Two equal gears in the side of a robot's wrist must turn the same way, and they are too far apart to touch. Yours goes between them.

Each has 27 teeth of module 2, at 20 degrees pressure angle, and is 19.5 mm wide. Their axes are 108 mm apart, and a fixed pin stands exactly midway on the line between them. The pin is hardened and ground, 15 mm in diameter. The pocket is 64 mm across and 24 mm deep from floor to cover, with a bronze washer 1.95 mm thick at each end.

Peak torque through the train is 12.7 N m, reversing constantly, at up to 3,240 rpm. The pocket is filled with grease and sealed. We need 100 a year.

Centres of 54 mm to each neighbour fix the gear at 27 teeth of module 2. What remains is how it runs on the pin.

Both neighbours push it the same way, so the pin carries 2 x 12.7 / 0.027 = 940 N at peak. At 3,240 rpm I prefer rollers to a plain bush. The bore is 21 mm, for a drawn-cup needle bearing pressed in, which runs straight on the hardened pin. The wall from bore to tooth root is still 14 mm, so the press fit does not disturb the teeth.

The gear is 19.5 mm wide, the same as its neighbours. Between the washers that leaves 0.6 mm of end play. It transmits no torque to the pin, so it has neither keyway nor hub, and blanks can be hobbed in a stack.

Its teeth bend both ways each turn, so they are of 16MnCr5, case-hardened.

CAD program (CadQuery, mm):

```python
"""Cheek idler."""

from math import acos, cos, degrees, pi, radians, sin, tan
import cadquery as cq

BACKLASH = 0.12
WRIST_MODULE = 2
CHEEK_TEETH = 27
CHEEK_GEAR_Z = 78
CROSS_SHAFT_END = 97.5


def polar(r, angle):
    return r * cos(radians(angle)), r * sin(radians(angle))


def flank(module, teeth):
    """(radius, half the tooth's angle) up a 20 degree involute, from root to tip."""
    pitch_r = module * teeth / 2
    base, root, tip = pitch_r * cos(radians(20)), pitch_r - 1.25 * module, pitch_r + module
    involute = lambda r: tan(acos(base / r)) - acos(base / r)
    half = lambda r: degrees((pi * module / 2 - BACKLASH) / (2 * pitch_r) + involute(pitch_r) - involute(max(r, base)))
    return [(r, half(r)) for r in (root + (tip - root) * k / 5 for k in range(6))]


def tooth_gaps(module, teeth, height):
    rise = flank(module, teeth)
    near = [polar(r, half) for r, half in rise]
    far = [polar(r, 360 / teeth - half) for r, half in rise]
    tip, half = rise[-1]
    gap = (
        cq.Workplane("XY")
        .moveTo(*near[0])
        .spline(near[1:], includeCurrent=True)
        .lineTo(*polar(tip + module, half))
        .lineTo(*polar(tip + module, 360 / teeth - half))
        .lineTo(*far[-1])
        .spline(far[-2::-1], includeCurrent=True)
        .close()
        .extrude(height)
        .val()
    )
    return cq.Workplane("XY").polarArray(0, 0, 360, teeth).eachpoint(lambda loc: gap.moved(loc))


def spur(module, teeth, height, bore, chamfer_size=0.5):
    """A spur gear with its rims and bore chamfered."""
    return (
        cq.Workplane("XY")
        .circle(module * (teeth + 2) / 2)
        .circle(bore / 2)
        .extrude(height)
        .edges("%CIRCLE")
        .chamfer(chamfer_size)
        .cut(tooth_gaps(module, teeth, height))
    )


result = spur(WRIST_MODULE, CHEEK_TEETH, CROSS_SHAFT_END - CHEEK_GEAR_Z, 21)
```
